One person must be able to take the coarse filter off our ceiling unit from above, without tools and with under 20 N, yet it must not shake loose. You have the end wall of its housing where the filter lifts out.

Heights are from the unit's lid, depths from this wall's outer face. The panel is 508 mm square and 14 mm thick, with its underside at 109 mm. A spring at the far end presses it against this wall with about 7 N. By hand it can be pushed back 7.5 mm; the force grows to about 13 N at 5 mm and 16 N at the stop.

The side walls' inner faces are 510 mm apart, and their 20 mm seats end 20.5 mm in. The lid has five 3.3 mm holes at 105 mm pitch, 16 mm in. A 20 x 20 x 113 mm angle can bridge a gap in the seat, as no air may pass the panel. Ducts leave 182 mm above the lid. The void is at 5 to 40 °C; 3,000 a year.

The catch is a short lip over the panel's edge, folded from the wall itself. The wall is laser cut from 1.5 mm 5052, with a 20 mm seat at 109 mm and a foot for the rivets, both turned inward.

At mid-length an ear 110 mm wide carries on up to 126 mm, and its top is folded in. The lip reaches 6.5 mm from the outer face, so it laps the panel by 5 mm. The panel comes free at about 13 N, with 2.5 mm of travel left. A lap of 7.5 mm or more would leave no travel to clear it. Under the lip the panel has 1.5 mm of headroom, so it can slide. The lip's corners are rounded to 2 mm, as hands reach there.

The ear takes the place of the seat for 114 mm, and the angle welded behind it closes that gap. The wall is 510 mm long and fits between the sides. Its seat runs to both ends and fills the corners.

CAD program (build123d, mm):

```python
"""Housing end."""

from build123d import *

SHEET, THICK = 1.5, 3  # the lid is walked on; every bend has an inside radius of one thickness
RELIEF = 1
NOTCH = 2 * SHEET + RELIEF
RIVET_HOLE = 3.3
HOUSING_W = 513
HOUSING_H = 109
LEDGE = 20
EAR_W = 110
EAR_H = 126
SHORT_LIP = 6.5
SOLE, FOOT_RIVETS = (440, 10), [(105 * k, 16) for k in range(-2, 3)]
EAR_NOTCH = EAR_W + 4 * RELIEF


def folded(points, t=SHEET, radius=None):
    """Section of folded sheet, which lies to the left of the line through the points."""
    with BuildSketch() as section:
        with BuildLine():
            Polyline(*points)
            offset(amount=t, side=Side.LEFT, kind=Kind.INTERSECTION)
        make_face()
        for before, corner, after in zip(points, map(Vector, points[1:]), points[2:]):
            turn = 1 if (corner - before).cross(Vector(after) - corner).Z > 0 else -1
            outside, inside = section.vertices().sort_by_distance(corner)[:2][::turn]
            fillet(inside, radius or t)
            fillet(section.vertices().sort_by_distance(outside)[0], (radius or t) + t)
    return section.sketch


def pierce_wall(plane, places, d):
    """Holes through the one sheet that lies in the plane."""
    with Locations(*[plane.location * Pos(at) for at in places]):
        Cylinder(d / 2, 4 * THICK, mode=Mode.SUBTRACT)


def housing_wall(length):
    """A wall along x with its foot and ledges turned to +y, and the notch for its ear."""
    with BuildPart() as wall:
        extrude(Plane.YZ * folded([(LEDGE, HOUSING_H), (0, HOUSING_H), (0, 0), (LEDGE, 0)]), length / 2, both=True)
        with Locations((0, 0, HOUSING_H)):
            Box(EAR_NOTCH, 2 * LEDGE, 2 * NOTCH, mode=Mode.SUBTRACT)
        with Locations((0, LEDGE)):  # the foot is wider between the corners
            Box(*SOLE, SHEET, align=(Align.CENTER, Align.MIN, Align.MIN))
    return wall.part


lip = SHORT_LIP

with BuildPart() as wall:
    add(housing_wall(HOUSING_W - 2 * SHEET))
    extrude(Plane.YZ * folded([(lip, EAR_H), (0, EAR_H), (0, HOUSING_H - NOTCH)]), EAR_W / 2, both=True)  # ear and lip
    fillet(wall.edges().filter_by(Axis.Z).group_by(Axis.Z)[-1], 2)
    pierce_wall(Plane.XY, FOOT_RIVETS, RIVET_HOLE)

result = wall.part
```
